Liquid has to get from a hose into the foot of a spinning-disc atomizer; 800 of these connections a year. Datum: the atomizer's vertical axis, at the height of its inlet.

The anodised aluminium housing has a 5.1 mm side hole through a wall that runs from radius 10 to 15 mm. Inside is an open chamber with a 4 mm shaft spinning on the axis. A rim of radius 20 mm begins 3.5 mm below the inlet, and a cap of radius 22.5 mm sits from 36.5 to 44.5 mm above it.

The hose comes down from above and ends in a straight push-fit valve for 5 mm pipe. The valve grips the last 7 mm, reaches 22.5 mm beyond the pipe's end and is up to 11 mm across. A jet with a 2.8 mm spigot, 3 mm long, sits in that end.

Flow is up to 1.25 L/min of water-based pesticide.

A 5 mm copper tube with a 1 mm wall fits the hole and the valve, and its 3 mm bore takes the jet's spigot. At full flow the liquid moves at 3 m/s, which costs little pressure over a pipe this short. Copper is soft enough to bend cold to a tight radius, and the thick wall helps it stay round. It suits water-based pesticide but not liquids with ammonia.

Where both are wet, copper that touches bare aluminium eats it away. The pipe also has 0.1 mm of play in its hole. So it is glued in with epoxy all round, which holds it, seals the hole and, with the housing's anodising, keeps the two metals apart. The liquid carries a little copper and can still pit the housing where the anodising is damaged, so the line is rinsed with water after work.

The pipe starts at radius 8 mm, so it ends 2 mm inside the chamber wall and stays 6 mm from the shaft. At full flow the liquid crosses that gap in 2 ms and falls only 0.02 mm on the way, so it strikes the spinning shaft, is flung onto the chamber wall and runs down from there. The pipe runs level to radius 16 mm, just past the housing, then turns up on an 8 mm radius.

It turns through 75° and not 90°. A vertical leg would put the valve's body into the cap. Leaning out by 15°, the valve passes with over 3 mm to spare. The upper leg is 20 mm long and straight, so the valve's grip is well clear of the bend.

The part in build123d (millimetres):

```python
"""Inlet pipe. The origin lies on the atomizer's axis, 139.5 mm above the inlet; z points up, and the pipe leaves toward -x."""

import math
from build123d import *

INLET_Z = -139.5
PIPE_D = 5
PIPE_WALL = 1
PIPE_LEAN = 15
PIPE_BEND = 8
PIPE_LEGS = (8, 20)
PIPE_START = 8


def polar(radius, angle):
    return radius * math.cos(math.radians(angle)), radius * math.sin(math.radians(angle))


def pipe_path():
    x, (across, up) = -PIPE_START - PIPE_LEGS[0], polar(PIPE_BEND, 180 + PIPE_LEAN)
    end = (x + across, INLET_Z + PIPE_BEND + up)
    with BuildLine(Plane.XZ) as path:
        Line((-PIPE_START, INLET_Z), (x, INLET_Z))
        RadiusArc((x, INLET_Z), end, PIPE_BEND)
        PolarLine(end, PIPE_LEGS[1], 90 + PIPE_LEAN)
    return path.wire()


with BuildPart() as piece:
    with BuildSketch(Plane((-PIPE_START, 0, INLET_Z), z_dir=(-1, 0, 0))):
        Circle(PIPE_D / 2)
        Circle(PIPE_D / 2 - PIPE_WALL, mode=Mode.SUBTRACT)
    sweep(path=pipe_path())

result = piece.part
```
